All in mm, x across and y rearward from the dowels, z up from the mounting face: this block guides a 39.99 square ram at z 40, in bonded strips that take 1.6 a side and leave 0.01 play. Below, M10 bolts enter at x ±30, y −30, 30, 90 and 10 mm dowels at x ±30; a wiper seats at y −40 on four M4 (60 circle); a cylinder at y 110 on four 5/16-24 (65 square), with a 76.94 × 2.6 flange and a 4 mm pin at z 11; at z 80, a cover on M4 (±34, −8 and 78.5), a switch on M5 (0, 100) with peg (0, 89.5), and sensor heads 6.3 high on M3 (12.3, 47.5 and 57; −12.3, 67 and 76.5) beside a 10 mm flag travelling y 50 to 75. The ram bears 445 N at y −305; 1,000 a year.

The ram's position over the dowels matters most. A mandrel held from the mounting face and dowel holes sets it while the strips are bonded; everything is machined from the passage, so that the glue stays even. A hollow 6061-T6 extrusion is sawn and broached to 43.20 mm square (39.99 + 0.01 + 2 × 1.6), then milled on an arbor through that passage.

The 80 mm square section puts the axis at mid-height and leaves 18.4 mm walls. The M10 and dowel holes run up beside the passage with 3.4 mm of metal between. The dowel holes are reamed 0.02 mm under size for a press fit.

A round recess 77 mm across and 2.6 mm deep takes the flange flush with the rear face. On top, a pocket 6.5 mm deep sinks the 6.3 mm sensor heads below the cover. The flag runs in a 12 mm slot, 1 mm clear on each side, which ends 3 mm beyond its rearmost position. Ahead of the flag, from y −1 to 40, two ribs beside the slot keep the longer sensor lead out of it.

CAD program (CadQuery, mm):

```python
"""Body."""

import math
import cadquery as cq

AXIS_Z = 40
STROKE = 25
RAP = 2  # the piston's free run before it picks up the ram
RAM_TRAVEL = STROKE - RAP
EDGE = 0.5  # chamfer on machined edges and hole mouths
DRILL_POINT = 118
# Tapped holes: d, pitch, drill, depth, drilled
MOUNT_TAP = (10, 1.5, 8.5, 20, 24)  # M10
TIE_TAP = (7.94, 1.058, 6.9, 16, 17.7)  # 5/16-24 UNF; the lower two drillings meet the rear M10 holes, but their bolts stop 1.2 short
SWITCH_TAP = (5, 0.8, 4.2, 13.3, 15)  # M5, depths
COVER_TAP = (4, 0.7, 3.3, 12, 14)  # M4, depths
WIPER_TAP = (4, 0.7, 3.3, 8.5, 11)  # M4
SENSOR_TAP = (3, 0.5, 2.5, 7, 8.5)  # M3
BODY = 80
BODY_FRONT, BODY_REAR = -40, 110
MOUNT_ROW = 30
MOUNT_HOLES = [(x, y) for x in (-MOUNT_ROW, MOUNT_ROW) for y in (-30, 30, 90)]
DOWEL_HOLES = [(-MOUNT_ROW, 0), (MOUNT_ROW, 0)]
DOWEL_D, DOWEL_DEPTH, DOWEL_DRILLED = 10, 25, 26  # for ISO 8734 dowels
REAM_STOCK, DOWEL_PRESS = 0.2, 0.02  # dowel holes in aluminium are reamed under size for a press fit
RECESS_D, RECESS_DEPTH = 77, 2.6  # centres the cylinder's flange
POCKET_W, POCKET_FRONT, POCKET_REAR, POCKET_DEPTH, POCKET_R = 54, -15, 85, 6.5, 6  # for sensor heads and leads
SLOT_W, SLOT_FRONT, SLOT_REAR = 12, -7, 83  # the flag runs here
FENCE_W, FENCE_FRONT, FENCE_REAR, FENCE_R = 18, -1, 40, 2  # a rib on each side of the slot keeps the long lead out of it
POCKET_Z = BODY - POCKET_DEPTH
RAM = 39.97
RAM_PLATING = 0.01
TIP_Y = -155
FLAG_AT = 205
FLAG_D = 10
LINER_T = 1.5
LINER_PLAY = 0.01  # over the plated ram; it lets the tip move 0.03 in all
BOND = 0.1  # the epoxy takes up the scatter of passage and strips; a mandrel sets the play
PASSAGE = round(RAM + LINER_PLAY + 2 * (RAM_PLATING + LINER_T + BOND), 2)
TIE_SQUARE = 65
CLOCK_D = 4
CLOCK_DEPTH = 7
CLOCK_DRILLED = 8
CLOCK_AT = 29
WIPER_CIRCLE = 60
SWITCH_SCREW_Y = 100
PEG_Y = 89.5
PEG_HOLE = 2.5
PEG_HOLE_DEPTH = 2.5
SENSOR_W = 9
SENSOR_NOSE_L = 2
SENSOR_GAP = 0.8  # half of the heads' assured range
SENSOR_MID = SENSOR_NOSE_L + SENSOR_W / 2
SENSOR_SCREW_YS = (-2.5, 7)
SENSOR_X = FLAG_D / 2 + SENSOR_GAP
FLAG_Y = TIP_Y + FLAG_AT
EXTENDED_Y, RETRACTED_Y = FLAG_Y, FLAG_Y + RAM_TRAVEL + RAP / 2  # retracted, a heavy load can push the ram on by the rap
SENSORS = [(1, EXTENDED_Y), (-1, RETRACTED_Y)]  # side and y
SENSOR_HOLES = [(side * (SENSOR_X + SENSOR_MID), y + side * along) for side, y in SENSORS for along in SENSOR_SCREW_YS]
COVER_HOLES = [(x, y) for x in (-34, 34) for y in (78.5, -8)]  # the front pair lies under a sheet hood that the ram carries over the body
COVER_MOUTH = 5.6


def corners(side):
    """The four corners of a square about the origin."""
    return [(a * side / 2, b * side / 2) for a, b in ((-1, -1), (1, -1), (1, 1), (-1, 1))]


def compass(across):
    """Four points on a circle, on its axes."""
    return [(a * across / 2, b * across / 2) for a, b in ((0, -1), (1, 0), (0, 1), (-1, 0))]


def point_length(d):
    return d / 2 / math.tan(math.radians(DRILL_POINT / 2))


def turned(points):
    """A solid of revolution about Z, from (radius, z) points."""
    return cq.Workplane("XZ").polyline(points).close().revolve(360, (0, 0, 0), (0, 1, 0))


def drilled_hole(mouth, *bores):
    """A blind hole down from the origin: a 90 degree countersink, bores of (d, depth) and the drill's point."""
    points = [(0, 0), (mouth / 2, 0)]
    z = -(mouth - bores[0][0]) / 2
    for d, depth in bores:
        points += [(d / 2, z), (d / 2, -depth)]
        z = -depth
    points.append((0, z - point_length(d)))
    return turned(points)


def tapped_hole(tap, mouth=None):
    d, _, drill, depth, drilled = tap
    return drilled_hole(mouth or d + 2 * EDGE, (d, depth), (drill, drilled))


def reamed_hole(d, depth, drilled, under=0):
    return drilled_hole(d + 2 * EDGE, (d - under, depth), (d - REAM_STOCK, drilled))


def place(tool, plane, points):
    """Copies of a tool at points on a plane."""
    return cq.Workplane(plane).pushPoints(points).eachpoint(lambda loc: tool.val().moved(loc), True)


def upward(tool):
    return tool.rotate((0, 0, 0), (1, 0, 0), 180)


front = cq.Plane(origin=(0, BODY_FRONT, AXIS_Z), xDir=(1, 0, 0), normal=(0, -1, 0))
rear = cq.Plane(origin=(0, BODY_REAR, AXIS_Z), xDir=(1, 0, 0), normal=(0, 1, 0))
bottom = cq.Plane(origin=(0, 0, 0), xDir=(1, 0, 0), normal=(0, 0, 1))
pocket_floor = cq.Plane(origin=(0, 0, POCKET_Z), xDir=(1, 0, 0), normal=(0, 0, 1))
top = cq.Plane(origin=(0, 0, BODY), xDir=(1, 0, 0), normal=(0, 0, 1))

section = cq.Workplane(front).rect(BODY, BODY).extrude(BODY_FRONT - BODY_REAR).edges("|Y").chamfer(EDGE)
passage = cq.Workplane(front).rect(PASSAGE, PASSAGE).extrude(BODY_FRONT - BODY_REAR)
body = (
    cq.Workplane(front)
    .rect(BODY, BODY)
    .extrude(BODY_FRONT - BODY_REAR)
    .edges("not |Y")
    .chamfer(EDGE)
    .intersect(section)
    .cut(passage)
)

# Mounting face
body = body.cut(place(upward(tapped_hole(MOUNT_TAP)), bottom, MOUNT_HOLES))
dowel_hole = reamed_hole(DOWEL_D, DOWEL_DEPTH, DOWEL_DRILLED, DOWEL_PRESS)
body = body.cut(place(upward(dowel_hole), bottom, DOWEL_HOLES))

# Cylinder end
recess = turned(
    [
        (0, 0),
        (RECESS_D / 2 + EDGE, 0),
        (RECESS_D / 2, -EDGE),
        (RECESS_D / 2, -RECESS_DEPTH),
        (0, -RECESS_DEPTH),
    ]
)
body = body.cut(place(recess, rear, [(0, 0)]))
body = body.cut(place(tapped_hole(TIE_TAP), rear, corners(TIE_SQUARE)))
clock_hole = reamed_hole(CLOCK_D, CLOCK_DEPTH, CLOCK_DRILLED, DOWEL_PRESS)
body = body.cut(place(clock_hole, rear, [(0, CLOCK_AT, -RECESS_DEPTH)]))

# Wiper end, with a lead-in for the liner
body = (
    body.faces("<Y")
    .edges(
        cq.selectors.BoxSelector(
            (-PASSAGE / 2 - 1, BODY_FRONT - 1, AXIS_Z - PASSAGE / 2 - 1),
            (PASSAGE / 2 + 1, BODY_FRONT + 1, AXIS_Z + PASSAGE / 2 + 1),
        )
    )
    .chamfer(EDGE)
)
body = body.cut(place(tapped_hole(WIPER_TAP), front, compass(WIPER_CIRCLE)))

# Sensor pocket, flag slot and switch seat
pocket = (
    cq.Workplane("XY", origin=(0, (POCKET_FRONT + POCKET_REAR) / 2, POCKET_Z))
    .rect(POCKET_W, POCKET_REAR - POCKET_FRONT)
    .extrude(POCKET_DEPTH)
    .edges("|Z")
    .fillet(POCKET_R)
)
fence = (
    cq.Workplane("XY", origin=(0, (FENCE_FRONT + FENCE_REAR) / 2, POCKET_Z))
    .rect(FENCE_W, FENCE_REAR - FENCE_FRONT)
    .extrude(POCKET_DEPTH)
    .edges("|Z")
    .fillet(FENCE_R)
)
slot = (
    cq.Workplane("XY", origin=(0, (SLOT_FRONT + SLOT_REAR) / 2, AXIS_Z))
    .slot2D(SLOT_REAR - SLOT_FRONT, SLOT_W, 90)
    .extrude(BODY - AXIS_Z)
)
body = body.cut(pocket.cut(fence)).cut(slot)
body = body.cut(place(tapped_hole(SENSOR_TAP), pocket_floor, SENSOR_HOLES))
body = body.cut(place(tapped_hole(COVER_TAP, COVER_MOUTH), top, COVER_HOLES))
body = body.cut(place(tapped_hole(SWITCH_TAP), top, [(0, SWITCH_SCREW_Y)]))
peg_hole = drilled_hole(PEG_HOLE + 2 * EDGE, (PEG_HOLE, PEG_HOLE_DEPTH))
body = body.cut(place(peg_hole, top, [(0, PEG_Y)]))

result = body
```
